We need the fixed pole piece for the short-circuit solenoid of a circuit breaker. A plunger flies up to it and drives a push rod through it to knock the contact open.

Take heights downward from the underside of the yoke's upper leg, on the solenoid's upright axis. The bobbin has a 7.2 mm bore and ends 1 mm below the yoke; in that 1 mm the coil leaves a diameter of 9.2 mm. The plunger is 7 mm in diameter with a flat end, which rests 9.4 mm down and must be stopped after 3.4 mm. It enters through the yoke's lower leg, 1.5 mm thick, in a 9.1 mm slot that is open at one side.

The push rod is 2 mm thick and leaves through a 3.2 mm slot in the yoke. Around it sits a return spring, 3.8 mm outside, with 8 active coils of 0.3 mm wire. At rest it is 8.2 mm long and presses with 1 N.

The coil gives 1,400 ampere-turns at 225 A, where the plunger should start. Make it for 180,000 breaker poles a year.

The pole piece must carry flux, stop the plunger and still leave room for a spring. Low-carbon steel carries the flux and can be cold headed, which suits the quantity. It is nickel plated.

It is a cup, open toward the plunger. The bore is 4.2 mm wide and 4.8 mm deep and swallows the spring as the plunger arrives. On a flat face the spring's coils, at least 2.4 mm when solid, would keep the plunger from closing.

The remaining rim faces the plunger over 25 mm². The flux also crosses 1.05 mm of air between the plunger and the yoke's lower leg, over about 26 mm². That counts as another 1.05 × 24.6 / 26 = 1.0 mm on top of the 3.4 mm gap. Across 4.4 mm, 1,400 ampere-turns give 0.40 T, so the pull is 0.40² × 24.6 mm² / 2µ₀ = 1.6 N against the spring's 1 N. This ignores the steel's own share and is to be tested.

The body is 7.1 mm, an easy fit in the bobbin. A flange of 9 by 1 mm fills the space between bobbin and yoke, so the core cannot move either way and flux passes into the yoke. The floor has a 2.3 mm hole for the rod.

The model, in build123d:

```python
"""Core. Z runs up from its open rim, which lies 6 mm below the yoke's upper leg."""

from build123d import *

CORE_L = 6
CORE_BORE = 4.8


def poly(*corners, mode=Mode.ADD):
    """A polygon; a third number rounds its corner."""
    face = Face(Wire.make_polygon([c[:2] for c in corners]))
    for a, b, radius in (c for c in corners if len(c) == 3):
        face = face.fillet_2d(radius, [face.vertices().sort_by_distance((a, b, 0))[0]])
    add(face if face.normal_at().Z > 0 else -face, mode=mode)


CORE = [(1.15, CORE_BORE), (2.1, CORE_BORE), (2.1, 0), (3.55, 0), (3.55, CORE_L - 1), (4.5, CORE_L - 1), (4.5, CORE_L), (1.15, CORE_L)]
profile = CORE

with BuildPart() as piece:
    with BuildSketch(Plane.XZ):
        poly(*profile)
    revolve(axis=Axis.Z)

result = piece.part
```
